A pool cleaner's motor, about 2.4 kg, has to stand firmly above the hull's deck.

Datum: floor below the motor's middle, x across, y along its shaft, z up.
- The motor is a 70 mm can on an axis at z 134. Two 8 mm square bars run along it at x ±45, undersides at z 130, with 3.9 holes at y ±15 for 3.5 × 19 screws from above.
- The deck's top is z 46, with pilots for 3.5 × 13 screws at x ±42, y ±30, and 3.7 mm pegs at x −33, y −30 and x 33, y 30.
- Filter wells stand beyond x ±54.

A worm on the shaft drives a gear fixed to the same deck, which meets it from below at y 83, z 125, with 20° teeth. In a jam on the run it pushes the motor along y, either way, with 181 N, and the mesh must hold. The space is flooded, and trapped air would upset the trim. 20,000 a year.

Stiffness matters most, because the worm's mesh depends on it. I choose PP-GF30, which is stiff and does not swell in water, moulded as a hollow block 104 × 49 and 84 high, open below, with 2.6 mm walls.

The top is hollowed to a 72 mm cradle that clears the can by 1 mm, so the motor rests only on its bars, on two defined seats. Four bosses under them take 11 mm of screw.

The 181 N acts at the mesh, 79 above the deck, and the teeth also lift the worm there with 181 × tan 20° = 66 N. The worst push is toward −y: the mount then tips about the feet at y −30, which lie 113 from the mesh. Over feet 60 apart that is (181 × 79 + 66 × 113) / 60 = 363 N, or 181 N for each of the two screws that pull. The feet therefore stand outside the block, on 3 mm flanges. Two holes on the pegs place the mount before it is screwed down.

Four 6 mm vents at the bars' inner edges, each half covered by its bar, let air out, and a notch at the front and rear lets water in.

The model, in build123d:

```python
"""Motor mount. Air leaves by four vents at the tie bars' inner edges, half covered by the bars."""

from math import copysign, radians, tan
from build123d import *

WALL = 3
DRAFT = 1
SLIGHT = 0.6
BOSS, PILOT, CLEAR = 7, 2.8, 3.9  # for 3.5 screws
DECK = 43
FLOOR = DECK + WALL
MOTOR_Z = 134
CAN_D = 70
TIE_X = 45
TIE_W = 8
TIE_SCREW_Y = 15
MOTOR_SCREWS = [(x, y) for x in (-TIE_X, TIE_X) for y in (-TIE_SCREW_Y, TIE_SCREW_Y)]
MOUNT_X, MOUNT_Y, MOUNT_FEET = 52, 24.5, [(x, y) for x in (-42, 42) for y in (-30, 30)]
MOUNT_PEGS = [(-33, -30), (33, 30)]
MOUNT_VENTS = [(x, y) for x in (-41, 41) for y in (-7, 7)]
ADD = Mode.ADD
CUT = Mode.SUBTRACT
FAR = 400
CENTRE = [(0, 0)]
ON_BASE = (Align.CENTER, Align.CENTER, Align.MIN)
FRONT = Plane.XZ  # its z points to -y, its y up
MOTOR = Plane((0, 0, MOTOR_Z), FRONT.x_dir, FRONT.z_dir)


def lean(height, angle=DRAFT):
    return height * tan(radians(angle))


def span(width, middle=0):
    return middle - width / 2, middle + width / 2


def outline(corners, grow=0):
    """A polygon as a sketch; a third number rounds that corner."""
    with BuildSketch() as s:
        Polygon(*[c[:2] for c in corners], align=None)
        for c in corners:
            if len(c) > 2:
                fillet(s.vertices().sort_by_distance((*c[:2], 0))[0], c[2])
        if grow:
            offset(amount=grow, kind=Kind.INTERSECTION)
    return s.sketch


def oblong(xs, ys, r=0, grow=0):
    (x0, x1), (y0, y1) = sorted(xs), sorted(ys)
    corners = ((x0 - grow, y0 - grow), (x1 + grow, y0 - grow), (x1 + grow, y1 + grow), (x0 - grow, y1 + grow))
    return outline([(*c, r + grow) if r else c for c in corners])


def rise(sketch, start, end, draft=0, plane=Plane.XY, mode=ADD):
    """Extrudes a sketch along the plane's z from start to end, narrowing by draft."""
    faces = [plane.offset(start) * f for f in sketch.faces()]
    extrude([f if end > start else -f for f in faces], abs(end - start), taper=draft, mode=mode)


def block(xs, ys, zs, draft=0, r=0, plane=Plane.XY, mode=ADD, grow=0):
    rise(oblong(xs, ys, r, grow), *zs, draft, plane, mode)


def pegs(places, d, start, end, draft=0, plane=Plane.XY, mode=ADD):
    """Round bosses or holes along the plane's z, d across at start, narrowing by draft."""
    way, length = plane.z_dir * (1 if end > start else -1), abs(end - start)
    with Locations(*[Plane(plane.from_local_coords((*p, start)), plane.x_dir, way) for p in places]):
        if draft:
            Cone(d / 2, d / 2 - lean(length, draft), length, align=ON_BASE, mode=mode)
        else:
            Cylinder(d / 2, length, align=ON_BASE, mode=mode)


def mount_room(wall):
    """The room inside the mount, and the two notches through which it floods and drains."""
    with BuildPart() as p:
        block(span(2 * MOUNT_X), span(2 * MOUNT_Y), (FLOOR, MOUNT_TOP - wall), DRAFT, 5, grow=-wall)
        pegs(CENTRE, CAN_D + 2 + 2 * wall, -FAR, FAR, plane=MOTOR, mode=CUT)
        block(span(24), span(2 * MOUNT_Y + 4), (FLOOR, FLOOR + 5), 2 * DRAFT)
    return p.part


MOUNT_TOP = MOTOR_Z - TIE_W / 2

with BuildPart() as room:
    add(mount_room(2.6))
    pegs(MOTOR_SCREWS, BOSS, MOUNT_TOP - 14, MOUNT_TOP, -SLIGHT, mode=CUT)
with BuildPart() as p:
    block(span(2 * MOUNT_X), span(2 * MOUNT_Y), (FLOOR, MOUNT_TOP), DRAFT, 5)
    for x, y in MOUNT_FEET[::2]:
        block(span(20, x - copysign(4, x)), span(2 * abs(y) + 10), (FLOOR, FLOOR + WALL), DRAFT, 3)
    pegs(CENTRE, CAN_D + 2, -FAR, FAR, plane=MOTOR, mode=CUT)
    add(room.part, mode=CUT)
    pegs(MOTOR_SCREWS, PILOT, MOUNT_TOP, MOUNT_TOP - 12.5, SLIGHT, mode=CUT)
    pegs(MOUNT_VENTS, 6, MOUNT_TOP, MOUNT_TOP - WALL, mode=CUT)
    pegs(MOUNT_FEET + MOUNT_PEGS, CLEAR, FLOOR, FLOOR + WALL, mode=CUT)

result = p.part
```
